- Closes the upper part of a resistor case's open end, round two leads, so that silicone paste can be cast against it and the sand behind stays in. One per resistor, 20,000 a year.
- Datum: the middle of the opening, which is 53 wide and 11 high, with R0.5 corners, in extruded aluminium.
- A second plate already fills the opening up to 1.5 above the middle, with half-round notches for the leads.
- The leads are 2.4 mm across, in PTFE, 10.5 to each side and 1.5 above the middle. Their inner ends are already fixed, and 510 mm of each hangs out.
- It seats on the ends of 0.5 mm insulating liners along the case walls, 6 mm inside the end face. The silicone needs at least 4 mm of that depth.
- About 230 °C in use. The main load is the push of the stiff paste.

Since the leads are fixed before the end is closed, this plate has open notches and slides in above them, with no long tails to thread. Its straight lower edge meets the other plate at the height of the leads' centres, so each plate takes half of each lead.

It is cut from 1 mm mica sheet, which insulates and is far from its limit at 230 °C. A flat blank needs only a simple cutting die. At 1 mm thick it leaves 5 mm for the silicone.

The blank is 52.5 x 3.75 mm, with 0.25 mm of play to the case at the top and sides. Along the top it still overlaps the 0.5 mm liner by half, and the paste is too stiff to run through the gap. The notches have the leads' own radius, 1.2 mm, and leave no gap round the PTFE. The upper corners are rounded to 0.5 mm, like those of the opening.

The model, in FreeCAD:

```python
"""Upper lead plate."""

import FreeCAD as App
import Part
from FreeCAD import Vector

HEIGHT = 15
WALL = 2  # of the case, above and below the opening
CAVITY_W, CAVITY_H = 53, HEIGHT - 2 * WALL
CORNER_R = 0.5
PLATE_T = 1
PLAY = 0.25  # of the plate in the extruded opening, a side
PLATE_W, PLATE_H = CAVITY_W - 2 * PLAY, CAVITY_H - 2 * PLAY
LEAD_D = 2.4
LEAD_X = 10.5
LEAD_Z = 1.5


def lead_holes():
    return [Part.makeCylinder(LEAD_D / 2, PLATE_T, Vector(x, LEAD_Z, 0)) for x in (-LEAD_X, LEAD_X)]


plate = Part.makeBox(PLATE_W, PLATE_H / 2 - LEAD_Z, PLATE_T, Vector(-PLATE_W / 2, LEAD_Z, 0))
corners = [
    e for e in plate.Edges
    if abs(e.CenterOfMass.z - PLATE_T / 2) < 1e-6 and abs(e.CenterOfMass.y - PLATE_H / 2) < 1e-6
]
plate = plate.makeFillet(CORNER_R, corners)
plate = plate.cut(lead_holes())

result = plate
Part.show(result)
```
